A round floor-cleaning robot meets skirting boards and table legs with its front bumper. This part has to be the first thing that touches them.

Heights are from the floor, radii from the robot's vertical axis.
- It lies on the bumper's skirt, a cone of 162.8 mm radius at height 15.5 and 162.3 mm at height 65.5.
- The skirt's lower edge is at height 15.5. A window begins at height 31 and must stay clear.
- The bumper covers the front half and ends 13.8 mm ahead of the axis on each side.
- The loaded robot weighs 2.85 kg and travels at 0.29 m/s, so a knock brings 0.12 J.
- It must stay flexible after storage at -20 °C, and its ends must stay in place.
- 60,000 a year.

To touch first, the strip has to stand proud of the whole skirt and give a little. I make it 2.2 mm thick at its widest, so it reaches a radius of 165 mm. EPDM rubber stays flexible at -20 °C.

It is 9.5 mm high, from the skirt's lower edge to height 25, which leaves 6 mm below the window. The back follows the skirt's slight cone, so the glue film is even. The outer face slopes in at top and bottom, which leaves no square edge there to catch on a carpet. Cut straight across, the two ends would still have one, up to 2.2 mm proud, and a door frame could catch and peel them when the robot backs or turns. So the outer face tapers over the last 10 mm at each end, down to a thickness of 0.5 mm. That leaves a frame little to catch on, and the ends still stand proud of the skirt.

I mould it in its final arc, about 480 mm long. A straight strip bent round the bumper would pull at its ends. The mould parts at the widest edge, 1 mm above the foot, so both halves release. The ends stop 2 mm short of the bumper's, where they cannot rub on the part behind.

The model, in CadQuery:

```python
"""Bumper strip."""

import math
import cadquery as cq

DRAFT = 0.6
BODY_R = 162.3
FOOT_R = 162.8
RIM = [(153, 77), (156, 77), (161, 71.5), (161.1, 67), (BODY_R, 65.5)]  # ridge, shoulder and step, all round
BUMPER_END = -14
STRIP_TOP, STRIP_R = 25, 165
END_T, END_L = 0.5, 10  # thickness of the strip's ends, and length of the taper toward them
BUMPER_Z = 15.5


def drafted(outline, z0, z1, draft):
    """outline(inset) is the section; it is at size at z0 and narrows toward z1."""
    inset = abs(z1 - z0) * math.tan(math.radians(draft))
    sections = [
        cq.Wire.makePolygon([cq.Vector(x, y, z) for x, y in outline(g)], close=True)
        for g, z in ((0, z0), (inset, z1))
    ]
    return cq.Workplane(obj=cq.Solid.makeLoft(sections, True))


def slab(x0, x1, y0, y1, z0, z1, draft=DRAFT):
    """A drafted block."""
    def outline(g):
        return [(x0 + g, y0 + g), (x1 - g, y0 + g), (x1 - g, y1 - g), (x0 + g, y1 - g)]
    return drafted(outline, z0, z1, draft)


def turned(profile):
    """A profile of (r, z) revolved about z."""
    return cq.Workplane("XZ").polyline(profile).close().revolve(360, (0, 0, 0), (0, 1, 0))


def skirt_r(z):
    """The bumper's outside radius at a height."""
    return FOOT_R + (BODY_R - FOOT_R) * (z - BUMPER_Z) / (RIM[-1][1] - BUMPER_Z)


def front_half(behind=0):
    return slab(-200, 200, -200, BUMPER_END + 0.4 - behind, 0, 90)


def end_tapers():
    """All that lies inside the tapers of the two ends; their faces lean as the skirt does."""
    low, end = BUMPER_Z - 1, BUMPER_END - 1.8
    thin, full = [math.sqrt(r * r - y * y) for r, y in ((skirt_r(low) + END_T, end), (STRIP_R, end - END_L))]
    slope = (full - thin) / END_L

    def outline(g):
        back, front = thin + end * slope - g, thin + (end + 200) * slope - g
        return [(-back, 0), (-front, -200), (front, -200), (back, 0)]
    return drafted(outline, low, STRIP_TOP + 1, DRAFT)


result = (
    turned([
        (FOOT_R, BUMPER_Z),
        (STRIP_R - 0.6, BUMPER_Z),
        (STRIP_R, BUMPER_Z + 1),
        (STRIP_R - 0.1, STRIP_TOP - 2),
        (STRIP_R - 0.8, STRIP_TOP),
        (skirt_r(STRIP_TOP), STRIP_TOP),
    ])
    .intersect(front_half(2))
    .intersect(end_tapers())  # so that no door frame peels the ends
)
```
